This piece is a whole leg of a towed plush toy: it carries the paw and lets it swing 25 degrees fore and aft, about five times a second. Datum is the centre of the shoulder clamp, x outward, y up the leg, which runs down and forward at 18 degrees to the vertical.

The clamp has 2.9 mm screws at x ±14, y ±7 and 4 mm pegs at x ±11, y 0. Its jaws let go at x 18.5. The other front leg shares it.

The ankle axis is upright, at x 82 and 33.6 mm ahead of the datum. There the leg ends on a level seat 91.5 mm plumb below the datum, fixed by two 2.5 mm rivets 9 mm apart, 3 mm ahead of the ankle axis and turned out 6 degrees. The floor is 32 mm below the seat.

We want 0.03 to 0.08 N/mm at the floor, stiff sideways. A 90 N pull along the leg, 3.5 mm ahead of the plane it is clamped in, must do no harm. It gets wiped damp. 200,000 a year.

The leg must be soft one way and stiff the other, so it is a flat leaf with its broad face forward. I blank it from 0.45 mm spring strip, bend the foot, harden it to 46 HRC and coat it against damp.

With about 17 mm of width over 94 mm, and the floor 36 mm further along the leg, the rate comes to 0.04 N/mm.

The root is 26 mm high and runs 19 mm past the centre, so all four screws and both pegs pass through it. From there the leaf sweeps out and down on large radii and narrows to about 15 mm above the ankle, where the bending is less. It widens again to 17 mm for the two rivets. The foot is bent 72 degrees on a 2.5 mm inside radius, which makes it level.

The 90 N pull passes about 3.5 mm from the leaf. That is 315 N mm at the 15 mm section, or about 630 MPa, just under half of yield.

The model, in CadQuery:

```python
"""Front left leg spring."""

import math
import cadquery as cq

FRONT = 0
TRACK = (82, 91)
TOE_OUT = 6
FOOT_RIVETS = [(-4.5, -3), (4.5, -3)]
SCREW = 2.9
RIVET = 2.5
LEG_STRIP = 0.45
STRIP_RADIUS = 2.5
BAR = 12
LEG_ROOT, LEG_TOP, LEG_LEAN, LEG_DROP, FOOT_WIDTH, FOOT_LENGTH, FOOT_Y = -19, 14, 18, 94, 17, 11, 2  # the roots of a pair of legs lie on each other
ARMPIT, SHOULDER, ELBOW = (-34, -BAR, 28), (-30, LEG_TOP, 30), (1, -18, 50)  # x from the ankle, y and radius of the leaf's corners
WRIST_WIDTH, WRIST_Y, FLARE_Y = 14, -65, -89
BLOCK_SCREWS, BLOCK_PEGS, PEG = [(x, y) for x in (-14, 14) for y in (-7, 7)], [(-11, 0), (11, 0)], 4


def outline(plane, points):
    """A wire through the corners (x, y), or (x, y, radius) where they are rounded; the first one is sharp."""
    corners = [cq.Vector(p[0], p[1]) for p in points]
    wire = cq.Workplane(plane).moveTo(*points[0])
    for k, p in enumerate(points[1:], 1):
        here = corners[k]
        if len(p) == 2:
            wire = wire.lineTo(here.x, here.y)
            continue
        back = (corners[k - 1] - here).normalized()
        on = (corners[(k + 1) % len(points)] - here).normalized()
        run = p[2] / math.tan(back.getAngle(on) / 2)
        start, end = here + back * run, here + on * run
        wire = wire.lineTo(start.x, start.y).tangentArcPoint((end.x, end.y), relative=False)
    return wire.close()


def toed_out(points):
    """Points of a left paw, as they lie about its ankle."""
    c, s = math.cos(math.radians(TOE_OUT)), math.sin(math.radians(TOE_OUT))
    return [(x * c - y * s, x * s + y * c) for x, y in points]


LEAN = math.radians(LEG_LEAN)

# A root that is clamped in a block, the leg, and a foot that is riveted to a cuff clamp. Drop and holes bring both paws level and abreast.
ahead, ankle = LEG_STRIP / 2, TRACK[FRONT]
outer, inner, drop = FOOT_WIDTH / 2, -FOOT_WIDTH / 2, LEG_DROP + ahead * math.tan(LEAN)

leg_points = [
    (ankle + outer, -drop),
    (ankle + outer, FLARE_Y, 10),
    (ankle + WRIST_WIDTH / 2, WRIST_Y, 30),
    (ankle + ELBOW[0], *ELBOW[1:]),
    (ankle + SHOULDER[0], *SHOULDER[1:]),
    (LEG_ROOT, LEG_TOP, 3),
    (LEG_ROOT, -BAR, 3),
    (ankle + ARMPIT[0], *ARMPIT[1:]),
    (ankle - WRIST_WIDTH / 2, WRIST_Y, 30),
    (ankle + inner, FLARE_Y, 10),
    (ankle + inner, -drop),
]
leg = (
    outline(cq.Plane.XY(), leg_points)
    .pushPoints(BLOCK_SCREWS)
    .circle((SCREW + 0.3) / 2)
    .pushPoints(BLOCK_PEGS)
    .circle((PEG + 0.4) / 2)
    .extrude(LEG_STRIP)
)

# the foot folds up about a line above the end of the leg
angle = 90 - LEG_LEAN
height = LEG_STRIP + STRIP_RADIUS
bend = (
    cq.Workplane("XZ", origin=(ankle, -drop, 0))
    .center(0, LEG_STRIP / 2)
    .rect(FOOT_WIDTH, LEG_STRIP)
    .revolve(angle, (0, height - LEG_STRIP / 2), (-1, height - LEG_STRIP / 2))
)

# x along the fold from its start, y away from it
c, s = math.cos(math.radians(angle)), math.sin(math.radians(angle))
flap = cq.Plane(
    origin=(ankle + outer, -drop - height * s, height * (1 - c)),
    xDir=(-1, 0, 0),
    normal=(0, s, c),
)
foot_holes = [(FOOT_WIDTH / 2 - x, FOOT_Y - y - ahead / math.cos(LEAN)) for x, y in toed_out(FOOT_RIVETS)]
foot = (
    outline(flap, [(0, 0), (FOOT_WIDTH, 0), (FOOT_WIDTH, FOOT_LENGTH, 4), (0, FOOT_LENGTH, 4)])
    .pushPoints(foot_holes)
    .circle((RIVET + 0.1) / 2)
    .extrude(LEG_STRIP)
)

result = leg.union(bend).union(foot)
```
